This is the outer connection of a sealed power diode, where the user solders a cable.

Heights are from the diode's mounting face. The cable needs an eye of 3.8 to 4.1 mm, and nothing may stand above 25.4 mm. The part is brazed in a metal sleeve with a 3.6 mm bore, from 9.15 to 11.55 mm, at 970 °C. The cap's top is also at 11.55 mm. When the cap is lowered, a copper lead, 2.5 mm thick, arrives from below on the axis, up to 0.5 mm off centre, and ends at 13.6 mm. Its tip is 1.9 mm across. The cap may sink a further 0.2 mm in welding. The lead's joint can then be made only from outside.

Soldering the cable must never open the case. Expect 133 A rms, a 1,700 A half sine of 10 ms, and a 90 N pull along the axis. Yearly quantity: 200,000.

Because the user's iron must not reach a seal, the part is solid copper with a blind socket. The socket ends at 14.1 mm, and 4.7 mm of solid metal separates it from the eye.

The 3.5 mm shank leaves 0.05 mm a side for the braze. The socket is 2.6 mm across with a mouth opened to 3.1 mm, which catches the lead from 0.6 mm off. A crimp from 12 to 13.1 mm, just above the cap, grips it.

OFHC wire is extruded for the socket and flattened to a paddle 1.2 mm thick and 6.8 mm wide at the 4 mm eye. The flattening ramp starts at 13.6 mm, so the socket's floor has a 0.5 mm chamfer; a square corner would leave only about 0.13 mm of wall. Beside the eye 3.05 mm² remain: 44 A/mm², high but short, and 29.5 MPa under the pull, against about 50 for furnace-soft copper. The top is at 24.8 mm.

CAD program (CadQuery, mm):

```python
"""Terminal. Solid copper from the eye down to a blind socket, which is crimped on the lead."""

import math

import cadquery as cq

HEX_H = 3.1
RING_T = 0.4
BRAZE_T = 0.05
CAP_H = 7.8
ROOF_T = 2.2
RIDGE_H = 0.2
GLASS_H = 2
SLEEVE_L = 2.4
SHANK_D = 3.5
SOCKET_D, SOCKET_Z = 2.6, 14.1  # blind, so that the eye cannot open the case
MOUTH_CHAMFER, FLOOR_CHAMFER = 0.25, 0.5  # of the socket
CRIMP_Z, CRIMP_L, CRIMP_DEPTH = 12, 1.1, 0.15
FLARE_Z, FLAT_Z, EYE_Z, TIP_Z = 13.6, 15.4, 20.8, 24.8  # DO-203AB: 25.4 high at most
PADDLE = [(FLAT_Z, 4.9), (EYE_Z, 6.8), (TIP_Z, 5.4)]  # height, width
PADDLE_T, RAMP_ARC = 1.2, 20
EYE_D = 4  # DO-203AB solder eye
RING_Z = HEX_H + BRAZE_T
CAP_Z = RING_Z + RING_T + RIDGE_H
GLASS_Z = CAP_Z + CAP_H - ROOF_T
SLEEVE_Z = GLASS_Z + (GLASS_H - SLEEVE_L) / 2


def waist(radius, depth):
    """Points of a half section, upward, where the crimp draws it in."""
    top = CRIMP_Z + CRIMP_L
    return [(radius, CRIMP_Z - depth), (radius - depth, CRIMP_Z), (radius - depth, top), (radius, top + depth)]


def paddle_width(z):
    """Width at that height, on the parabola through the widths of PADDLE."""
    (z0, w0), (z1, w1), (z2, w2) = PADDLE
    rise = (w1 - w0) / (z1 - z0)
    bend = ((w2 - w1) / (z2 - z1) - rise) / (z2 - z0)
    return w0 + (z - z0) * (rise + bend * (z - z1))


def paddle():
    """The rod's end as the dies leave it: a ramp, then two flats with round, bulged sides."""
    end = cq.Workplane("XY")
    for z in (FLAT_Z, (FLAT_Z + TIP_Z) / 2, TIP_Z):  # evenly spaced, for an even bulge
        end = end.workplane(offset=z - end.plane.origin.z).slot2D(paddle_width(z), PADDLE_T)
    end = end.loft()

    radius = SHANK_D / 2
    y = PADDLE_T / 2
    x = PADDLE[0][1] / 2 - y  # where the flat meets its round side
    side = math.atan2(y, x)
    neck_x, neck_y = radius * math.cos(side), radius * math.sin(side)
    foot = math.radians(RAMP_ARC / 2)  # from -Y
    diagonal = radius * math.sqrt(0.5)
    ramp = (
        cq.Workplane("XY", origin=(0, 0, FLARE_Z))
        .moveTo(-neck_x, neck_y)
        .threePointArc((0, radius), (neck_x, neck_y))
        .threePointArc((radius, 0), (neck_x, -neck_y))
        .threePointArc((diagonal, -diagonal), (radius * math.sin(foot), -radius * math.cos(foot)))
        .threePointArc((0, -radius), (-neck_x, -neck_y))
        .threePointArc((-radius, 0), (-neck_x, neck_y))
        .close()
        .workplane(offset=FLAT_Z - FLARE_Z)
        .moveTo(-x, y)
        .lineTo(x, y)
        .threePointArc((x + y, 0), (x, -y))
        .lineTo(y * math.tan(foot), -y)
        .lineTo(-x, -y)
        .threePointArc((-x - y, 0), (-x, y))
        .close()
        .loft(ruled=True)
    )
    return end.union(ramp)


shank = (
    cq.Workplane("XZ")
    .polyline([(0, SLEEVE_Z), (SHANK_D / 2, SLEEVE_Z), *waist(SHANK_D / 2, CRIMP_DEPTH), (SHANK_D / 2, FLARE_Z),
               (0, FLARE_Z)])
    .close()
    .revolve(360, (0, 0), (0, 1))
)
socket = (
    cq.Workplane("XZ")
    .polyline([(0, SLEEVE_Z), (SOCKET_D / 2 + MOUTH_CHAMFER, SLEEVE_Z), (SOCKET_D / 2, SLEEVE_Z + MOUTH_CHAMFER),
               *waist(SOCKET_D / 2, CRIMP_DEPTH), (SOCKET_D / 2, SOCKET_Z - FLOOR_CHAMFER),
               (SOCKET_D / 2 - FLOOR_CHAMFER, SOCKET_Z), (0, SOCKET_Z)])
    .close()
    .revolve(360, (0, 0), (0, 1))
)
eye = cq.Workplane("XZ").center(0, EYE_Z).circle(EYE_D / 2).extrude(PADDLE_T, both=True)

result = paddle().union(shank).cut(socket).cut(eye)
```
